- Forms the floor and two sides of a forklift's hydraulic oil tank. Separate end walls and a lid close it.
- Datum: tank centre in plan; top of the tray that it stands on.
- The end walls' inner faces are 334 mm apart in y. They stand on the tray and carry the tank's feet and hose ports.
- Volume wanted: at least 22 litres; the pump moves 13 l/min and the rams take under 4 litres.
- Room in x: from -242 to 185 mm, between the tray's flanges.
- A drain port with M22 thread is welded on from below at x -100, y -60, over a 60 mm opening in the tray.
- Oil at up to 60 °C, no pressure. Seams must be tight.
- 40 a year.

Every seam is a possible leak, so I fold floor and sides from one sheet. That leaves no weld along the two lower edges.

The sheet is 3 mm S235, laser-cut, with two bends of 3 mm inside radius. Three millimetres can be welded tight all round without burning through, and the oil's head of under 250 mm hardly loads it.

The U is 330 mm wide outside and 334 mm long, so its ends butt on the inner faces of the end walls. From the floor's top at 13 mm to the rim at 249 mm it holds 324 x 334 x 236 mm = 25.5 litres, almost two minutes of pump flow. The floor's underside is 10 mm above the tray.

A 24 mm hole for the drain is cut at x -100, y -60. The thread is in the port's boss, since the sheet is too thin for one.

The part in CadQuery (millimetres):

```python
"""Tank shell."""

import cadquery as cq

SHEET = 3
TANK_L = 330
TANK_W = 340
TANK_H = 249
PORT_D = 22
TANK_FLOOR = 10
DRAIN = (-100, -60)

width = TANK_W - 2 * SHEET
height = TANK_H - TANK_FLOOR

inside = (
    cq.Workplane("XY", origin=(0, 0, TANK_FLOOR + SHEET))
    .box(TANK_L - 2 * SHEET, width, height - SHEET, centered=(True, True, False))
    .edges("|Y and <Z")
    .fillet(SHEET)
)

drain = (
    cq.Workplane("XY", origin=(*DRAIN, TANK_FLOOR))
    .circle((PORT_D + 2) / 2)
    .extrude(SHEET)
)

shell = (
    cq.Workplane("XY", origin=(0, 0, TANK_FLOOR))
    .box(TANK_L, width, height, centered=(True, True, False))
    .edges("|Y and <Z")
    .fillet(2 * SHEET)
    .cut(inside)
    .cut(drain)
)

result = shell
```
